This part closes the front and sides of a wall-mounted static var generator and carries its touch screen. It must draw straight forward after its side screws are undone.

Datums: wall, centre line, case bottom.

- Ears: outer faces 477.2 mm apart; M5 threads 16 and 112 mm from the wall, at heights 17 and 573 mm.
- End plates: front edges 188.3 mm from the wall, corners cut back at 30° from 199 mm off centre.
- Wall flanges: 1.5 mm thick, 590 mm high, behind the side edges.
- Screen: centre at height 254 mm, bezel 222 × 168 mm with a 7 mm wide foam gasket round its edge. Its clamp uses four M4 nuts on 242 × 120 mm centres, invisible from the front.
- Mains cables rise through the open top, from a terminal block whose front is 140 mm out.
- Earth lead from the chassis: its M5 ring lug goes on a stud welded behind the front, 185 mm right of the centre line at height 300 mm.

Screen and clamp weigh 0.9 kg; allow a 5 g knock. Maximum depth 210 mm. Indoors, 40 °C, IP20, earthed. 1,200 a year.

Front, bevels, sides and lips are one sheet of 1.2 mm DC01 steel, laser cut, bent and powder coated, with the earth point masked. The screen's nuts can be welded behind it, so no screw shows in front.

The cover is 480 mm wide and 590 mm high, with its front 190 mm from the wall. Before coating it clears the ears by 0.2 mm a side. Eight 6.5 mm holes give the M5 screws 0.75 mm of play all round. The side edges stop 0.4 mm in front of the wall flanges. The bevels follow the end plates' cut corners, about 3 mm away.

The 206 × 152 mm window overlaps the bezel by 8 mm all round, which backs the whole gasket.

Lips 35 mm deep stiffen the front's top and bottom edges. The upper one leaves 15 mm in front of the terminal block for cables. Notches at the lips' ends separate their bends from the bevels', and a 0.4 mm gap avoids welded corners.

With the cover's own 4.6 kg, a knock puts 5.5 × 9.81 × 5 / 8 = 34 N on each screw.

The part in OpenSCAD (millimetres):

```openscad
// Cover.

$fn = 96;

T = 1.5;  // all steel sheet but the cover
BEND_R = 1.5;
PLAY = 0.2;
KNEE = T + BEND_R;
WIDTH = 480;
HEIGHT = 590;
DEPTH = 190;
COVER_T = 1.2;
BEVEL = 40;
BEVEL_ANGLE = 30;
COVER_LIP = 35;
COVER_SCREW_END = 17;
COVER_SCREW_DEPTHS = [16, 112];
COVER_SCREWS = [for (z = [COVER_SCREW_END, HEIGHT - COVER_SCREW_END], depth = COVER_SCREW_DEPTHS) [depth, z]];
SCREEN_Z = 254;
WINDOW = [206, 152];
WINDOW_R = 1;

t = COVER_T;
relief = 2 * COVER_T + 1;
lip_x = WIDTH / 2 - BEVEL - KNEE;
front = t / 2 - DEPTH;
top = HEIGHT - t / 2;
eps = 0.01;

// Sides, bevels and front in plan, inset from the cover's outside, from the depth start.
function case_line(inset, start) =
    let (
        x = WIDTH / 2 - inset,
        heel = DEPTH - BEVEL * tan(BEVEL_ANGLE) - inset * tan(45 - BEVEL_ANGLE / 2),
        toe = WIDTH / 2 - BEVEL - inset * tan(BEVEL_ANGLE / 2)
    )
    [[-x, -start], [-x, -heel], [-toe, inset - DEPTH],
     [toe, inset - DEPTH], [x, -heel], [x, -start]];

function unit(v) = v / norm(v);
function left(v) = [-v.y, v.x];

// One face of a bent sheet, at a distance to the left of its middle line; r is the middle line's bend radius.
function face_line(middle, distance, r) =
    let (last = len(middle) - 1)
    [
        middle[0] + distance * left(unit(middle[1] - middle[0])),
        for (i = [1 : last - 1])
            let (
                way_in = unit(middle[i] - middle[i - 1]),
                way_out = unit(middle[i + 1] - middle[i]),
                turn = sign(cross(way_in, way_out)),
                angle = acos(way_in * way_out),
                setback = r * tan(angle / 2),
                centre = middle[i] - setback * way_in + turn * r * left(way_in),
                steps = max(1, round(angle * $fn / 360))
            )
            for (k = [0 : steps])
                let (a = turn * angle * k / steps)
                centre + (distance - turn * r) * (cos(a) * left(way_in) - sin(a) * way_in),
        middle[last] + distance * left(unit(middle[last] - middle[last - 1]))
    ];

// Profile of a bent sheet around its middle line; r is the inner bend radius.
module folded(middle, t, r) {
    one = face_line(middle, t / 2, r + t / 2);
    other = face_line(middle, -t / 2, r + t / 2);
    polygon(concat(one, [for (i = [len(other) - 1 : -1 : 0]) other[i]]));
}

module lip() {
    translate([0, 0, HEIGHT - t])
        linear_extrude(t)
            difference() {
                polygon(case_line(t + 2 * PLAY, DEPTH - COVER_LIP));
                translate([0, -DEPTH])
                    square([WIDTH, 2 * relief], center = true);
            }
    translate([-lip_x, 0, 0])
        rotate([90, 0, 90])
            linear_extrude(2 * lip_x)
                folded([[front, HEIGHT - 10], [front, top], [front + 10, top]], t, t);
}

module cover() {
    difference() {
        linear_extrude(HEIGHT)
            folded(case_line(t / 2, T + 2 * PLAY), t, t);
        rotate([90, 0, 0])
            linear_extrude(DEPTH + eps) {
                for (z = [0, HEIGHT])  // bend reliefs
                    translate([0, z])
                        square([2 * (lip_x + t), 2 * relief], center = true);
                translate([0, SCREEN_Z])
                    offset(r = WINDOW_R)
                        square([WINDOW.x - 2 * WINDOW_R, WINDOW.y - 2 * WINDOW_R], center = true);
            }
        for (at = COVER_SCREWS)
            translate([0, -at[0], at[1]])
                rotate([0, 90, 0])
                    cylinder(h = WIDTH + 2 * eps, r = 6.5 / 2, center = true);
    }
    lip();
    translate([0, 0, HEIGHT])  // lower lip
        mirror([0, 0, 1])
            lip();
}

cover();
```
